At the wrist of a palletizing arm, a 60 mm square servo motor has to stand 66 mm above the top face of a gear housing, on the same axis. From that face down, the housing has a recess of 50 mm diameter, 4 mm deep, and a 35 mm ball bearing that ends flush with the recess's floor and must be held there; four M5 threads lie on a 70 mm circle. The motor has the same hole circle and a 50 mm pilot, 3 mm long. A 26 mm coupling hub turns inside, up to 61 mm above the face. Peak torque is 4 N·m. Nothing may reach beyond 45 mm from the axis, and each kilogram here costs the shoulder 12.6 N·m. Yearly need: 300.

Weight rules, so it is aluminium: about 0.5 kg, where steel would be 1.5 kg.

A 4 mm spigot at the foot fits the housing's recess, and its end face lies against the bearing's outer ring and keeps it in, so no retaining ring is needed. At the top, a 50 mm recess 4 mm deep takes the motor's pilot. Between them a 30 mm bore leaves 2 mm round the hub, and it is still smaller than the bearing's 35 mm.

The motor's screws run right through into the housing, in four holes that are 66 mm deep. At 5.8 mm they give an M5 screw 0.4 mm a side for a drill that wanders.

All fits are turned on one axis from bar. The outside is then milled to a 62 mm square, which takes off 0.2 kg against a round of 80 mm and leaves 2 mm outside the holes at the corners.

The part in CadQuery (millimetres):

```python
"""Wrist motor mount. The motor is up, and the housing's top face lies at z = -22."""

import cadquery as cq

LEAD_IN = 0.5
MOTOR_60_CORNER = 80
MOTOR_60_PILOT = 50
MOTOR_60_CIRCLE = 70
ADAPTER_PLAY = 0.08
WRIST_FLOOR = -22
WRIST_MOTOR_FACE = 44
PEDESTAL_SIDE = 62
PEDESTAL_BORE = 30
MOUNT_SPIGOT = 4
SCREW_HOLE = 5.8

BEARING_TOP = WRIST_FLOOR - MOUNT_SPIGOT
MOUNT_PILOT = (MOTOR_60_PILOT - ADAPTER_PLAY) / 2

# Corners (radius, height) of the turned profile
inside = [
    (MOTOR_60_PILOT / 2 + LEAD_IN, WRIST_MOTOR_FACE),
    (MOTOR_60_PILOT / 2, WRIST_MOTOR_FACE - LEAD_IN),
    (MOTOR_60_PILOT / 2, WRIST_MOTOR_FACE - MOUNT_SPIGOT),
    (PEDESTAL_BORE / 2, WRIST_MOTOR_FACE - MOUNT_SPIGOT),
    (PEDESTAL_BORE / 2, BEARING_TOP),
]
under = [
    (MOUNT_PILOT - LEAD_IN, BEARING_TOP),
    (MOUNT_PILOT, BEARING_TOP + LEAD_IN),
    (MOUNT_PILOT, WRIST_FLOOR),
    (MOTOR_60_CORNER / 2, WRIST_FLOOR),
]
rim = [
    (MOTOR_60_CORNER / 2, WRIST_MOTOR_FACE - LEAD_IN),
    (MOTOR_60_CORNER / 2 - LEAD_IN, WRIST_MOTOR_FACE),
]

pedestal = cq.Workplane("XY", origin=(0, 0, BEARING_TOP - 1)).box(
    PEDESTAL_SIDE, PEDESTAL_SIDE, WRIST_MOTOR_FACE - BEARING_TOP + 2, centered=(True, True, False)
)

mount = (
    cq.Workplane("XZ")
    .polyline(inside + under + rim)
    .close()
    .revolve(360, (0, 0), (0, 1))
    .intersect(pedestal)
)

# Motor screws
mount = (
    mount.copyWorkplane(cq.Workplane("XY", origin=(0, 0, WRIST_MOTOR_FACE)))
    .polarArray(MOTOR_60_CIRCLE / 2, 45, 360, 4)
    .hole(SCREW_HOLE)
)

result = mount
```
